One air-driven diaphragm valve switches nitrogen to a venturi that empties a gas manifold. Design its body. Datum: where the two tube axes cross; the stem is z.

- Nitrogen arrives by a 6.35 mm tube along −x and leaves by another along +y; both end 11.5 from the datum.
- A plastic seat, 8 in diameter with an 8.25 barb 0.55 to 0.8 above its foot, stands from z 5.25 to 7.35. The outgoing gas passes its 4 mm bore.
- The diaphragm, 21.8 across, is clamped at z 10 and moves freely inside 20.
- A bonnet foot of 21.9 sits on it, held by a silver-plated stainless nut M23 × 1 that reaches from z 12 to 17.5.
- A sheet stand carries the body from below at z −13.5, by two M5 screws at (−8, −8) and (8, 8).
- 5.5 bar; the venturi's jet is 1.2 mm. High-purity gas; no lubricant.
- 300 a year.

Two tubes at right angles, a stem above and a stand below call for flat faces, so the body is a 27 mm square block, 31 high, milled from 316L bar. The chamber is finished on a lathe, because seat, ledge and thread must share one axis. Electropolishing follows.

Gas enters a 4.6 mm bore, rises through one 3 mm drilling at 6.5 from the axis, crosses the seat and leaves from the centre. That drilling has 7.1 mm², six times the jet's area, so one is enough. The incoming bore stops 2.2 mm short of the outgoing one, and that web parts the two sides of the valve.

The seat's pocket is 1.5 deep with an 8.3 undercut for the barb. Tube sockets are 6.4 wide and 2 deep, which locates the tubes for welding. The M5 holes lie on opposite corners, clear of both bores, and stay blind. Beside the M23 thread the wall is 2 mm, thinning to 1.85 at its relief and to 1 at the bevelled top edge.

The model, in CadQuery:

```python
"""Angle valve body."""

import cadquery as cq

FEED_SOCKET = 6.4
SOCKET = 2
BORE = 4.6
STROKE = 0.5
BLOCK, BLOCK_FACE, EDGE = 27, 17.5, 1  # side, height of the top face above the tubes' axes, bevel
BLOCK_STOP = BLOCK / 2 - SOCKET  # where a tube ends in a block
SEAT_D = 8
SEAT_BORE = 4
SEAT_H = 2.1
SEAT_POCKET = 1.5
BARB_ZS = (0.3, 0.8)
CHAMBER_D = 20
LEDGE_D = 22
HUB_H = 2.4
WAY_D, WAY_X = 3, 6.5  # drilling from the incoming bore up to the chamber, and its distance from the stem's axis
LEDGE_Z, PILOT_H, BONNET_PILOT_Z, BONNET_THREAD = 10, 1, 12, 23
HUB_DROP = STROKE / 2  # the diaphragm is level at half stroke, so its centre lies this far below the ledge when the valve is shut
HUB_Z = LEDGE_Z - HUB_DROP
SEAT_Z = HUB_Z - HUB_H - SEAT_H
CHAMBER_Z = SEAT_Z + SEAT_POCKET
BODY_SCREWS, BODY_TAP = [(-8, -8), (8, 8)], 7.5
COARSE = {2: 0.4, 3: 0.5, 4: 0.7, 5: 0.8, 6: 1, 8: 1.25}
DRILL_POINT = 0.18  # of a 140 degree drill, in diameters
RELIEF = 0.3  # the groove behind an inside thread is this much larger than the thread


def turned(start, *steps):
    """Turned form about z from start: each step is (diameter, to), or (diameter, diameter, to) for a cone."""
    points, z = [(0, start)], start
    for *sizes, to in steps:
        points += [p for p in ((sizes[0] / 2, z), (sizes[-1] / 2, to)) if p != points[-1]]
        z = to
    points.append((0, z))
    return cq.Workplane("XZ").polyline(points).close().revolve(360, (0, 0, 0), (0, 1, 0))


def tapped(d, depth):
    """A blind tapped hole down from z = 0, with its core drilling and point."""
    pitch = COARSE[d]
    core, drilled = d - pitch, depth + 2 * pitch
    return turned(0, (d, -depth), (core, -drilled), (core, 0.1, -drilled - DRILL_POINT * core))


def seat_pocket(floor):
    """Steps of a seat's pocket, with the undercut for its barb."""
    return (SEAT_D, floor + BARB_ZS[0]), (SEAT_D + RELIEF, floor + BARB_ZS[1]), (SEAT_D, floor + SEAT_POCKET)


def valve_block(socket, sides=(-1, 1)):
    """Gas comes in along x and rises to the diaphragm chamber; the seat opens to the middle of the block."""
    block = (
        cq.Workplane("XY", origin=(0, 0, -BLOCK / 2))
        .box(BLOCK, BLOCK, BLOCK_FACE + BLOCK / 2, centered=(True, True, False))
        .edges("|Z").chamfer(EDGE)
        .faces("<Z or >Z").edges().chamfer(EDGE)
    )
    block = block.cut(
        turned(0, (SEAT_BORE, SEAT_Z), *seat_pocket(SEAT_Z), (CHAMBER_D, LEDGE_Z), (LEDGE_D, LEDGE_Z + PILOT_H),
               (BONNET_THREAD + RELIEF, BONNET_PILOT_Z), (BONNET_THREAD, BLOCK_FACE))
    )
    for s in sides:
        way = cq.Workplane("XY").center(s * WAY_X, 0).circle(WAY_D / 2).extrude(CHAMBER_Z)
        header = turned(WAY_X - 2, (BORE, BLOCK_STOP), (socket, BLOCK / 2))
        block = block.cut(way).cut(header.rotate((0, 0, 0), (0, 1, 0), 90 * s))
    return block


def seat_port():
    """From a weld socket to the middle of a block, under the seat."""
    return turned(-BORE / 2, (BORE, BLOCK_STOP), (FEED_SOCKET, BLOCK / 2))


def station_body(*sides):
    body = valve_block(FEED_SOCKET, sides).cut(seat_port().rotate((0, 0, 0), (1, 0, 0), -90))
    screw_hole = tapped(5, BODY_TAP).rotate((0, 0, 0), (0, 1, 0), 180)
    for u, v in BODY_SCREWS:
        body = body.cut(screw_hole.translate((u, v, -BLOCK / 2)))
    return body


result = station_body(-1)
```
